- One of two parallel side plates that carry a track's running gear. Inner and outer plates, left and right, make 240 a year.
- Datum: x forward, z up from the ground.
- Drive bearing housings: 52 mm spigots up to 7 mm long at (-212, 184), with four M6 screws on a 62 mm circle, the first at 0 degrees.
- Two 6 mm dowels on a 64 mm circle there, at 45 and 225 degrees, enter 7 mm. They hold a rigid rear arm, which brings 342 N m to each plate on landing.
- Pivot shafts, 24.95 mm, at (3, 162) and (244, 147).
- Shock pin with a 12 mm spigot at (202, 232), pushed back by up to 2.8 kN a plate; stop posts with 7 mm spigots at (134, 206) and (130, 160).
- Another shock, 36 mm across, lies behind the plate at z = 250 from x = -65 to 90. Its adjusting ring must be reachable from the side.
- Mud, stones.

All the interfaces lie in one plane, so a flat plate does the job: S355, 7.94 mm thick, laser-cut, with the fitted holes reamed or bored afterwards. Every hole goes straight through, so one piece serves all four positions.

The thickness comes from the spigots and dowels. The 7 mm spigots end inside the plate. Each dowel carries 342 / 0.064 = 5.3 kN, which is 5,340 / (6 x 7) = 127 MPa on the hole's wall.

The shafts pass through 25.1 mm holes. At the shock pin the ear has a 13 mm radius, which leaves 7 mm round the hole. The spigot bears on 7.44 mm of the plate: 2,800 / (12 x 7.44) = 31 MPa on the hole's wall. The push also bends the ear. Just above the small window, 12 mm below the pin, the ear is 44 mm wide: 2,800 x 12 / (7.94 x 44² / 6) = 13 MPa.

The upper edge dips in a 60 mm radius to z = 192, so the shock and its ring are open from the side. Five windows take out weight between the pivots.

CAD program (CadQuery, mm):

```python
"""Main plate, drawn flat: x is forward, y is the brief's z, and the thickness runs along the program's z."""

import math
import cadquery as cq

THICK = 7.94
CLEAR = {3: 3.4, 4: 4.5, 5: 5.5, 6: 6.6, 8: 8.4}
DRIVE, MID_PIVOT, FRONT_PIVOT = (-212, 184), (3, 162), (244, 147)
FRAME_EAR = (202, 232)
FRAME_POSTS = [(134, 206), (130, 160)]
POST_SPIGOT = 7
PIVOT_HOLE = 25.1
PIN_HOLE = 12
DOWEL_D = 6
DOWEL_PCD = 64
DOWEL_FIT = 0.02
SPIGOT_D = 52
CAP_D = 76
CAP_PCD = 62


def toward(place, angle, distance):
    return (place[0] + distance * math.cos(math.radians(angle)), place[1] + distance * math.sin(math.radians(angle)))


def bolt_circle(place, pcd, start=45):
    return [toward(place, start + 90 * k, pcd / 2) for k in range(4)]


DOWELS = bolt_circle(DRIVE, DOWEL_PCD)[::2]


def band_path(circles):
    """The closed line that runs anticlockwise round circles (x, y, r); a negative r is a hollow."""
    runs = []
    for (x0, y0, r0), (x1, y1, r1) in zip(circles, circles[1:] + circles[:1]):
        angle = math.degrees(math.atan2(y1 - y0, x1 - x0) - math.acos((r0 - r1) / math.hypot(x1 - x0, y1 - y0)))
        runs.append((toward((x0, y0), angle, r0), toward((x1, y1), angle, r1)))
    path = cq.Workplane("XY").moveTo(*runs[0][0])
    for (_, end), (following, _) in zip(runs, runs[1:] + runs[:1]):
        path = path.lineTo(*end).tangentArcPoint(following, relative=False)
    return path.close()


def band(*circles):
    return band_path(list(circles)).extrude(THICK)


plate = band((*DRIVE, CAP_D / 2), (3, 180, 40), (130, 120, -30), (*FRONT_PIVOT, 37), (215, 206, -8),
             (*FRAME_EAR, 13), (156, 224, -10), (135, 186, 30), (10, 252, -60))
for slot in (((-131, 182, 11), (-72, 175, 8)), ((-47, 174, 7), (-27, 172, 7)), ((47, 172, 6), (111, 182, 10)),
             ((152, 179, 9.5), (198, 162, 9.5)), ((183, 212, 3), (192, 210, 3), (192, 217, 3))):
    plate = plate.cut(band(*slot))

plate = (
    plate.faces(">Z").workplane(origin=(0, 0, 0))
    .pushPoints([MID_PIVOT, FRONT_PIVOT]).hole(PIVOT_HOLE)
    .pushPoints([DRIVE]).hole(SPIGOT_D)
    .pushPoints(bolt_circle(DRIVE, CAP_PCD, 0)).hole(CLEAR[6])
    .pushPoints([FRAME_EAR]).hole(PIN_HOLE)
    .pushPoints(FRAME_POSTS).hole(POST_SPIGOT)
    .pushPoints(DOWELS).hole(DOWEL_D + DOWEL_FIT)
)

result = plate
```
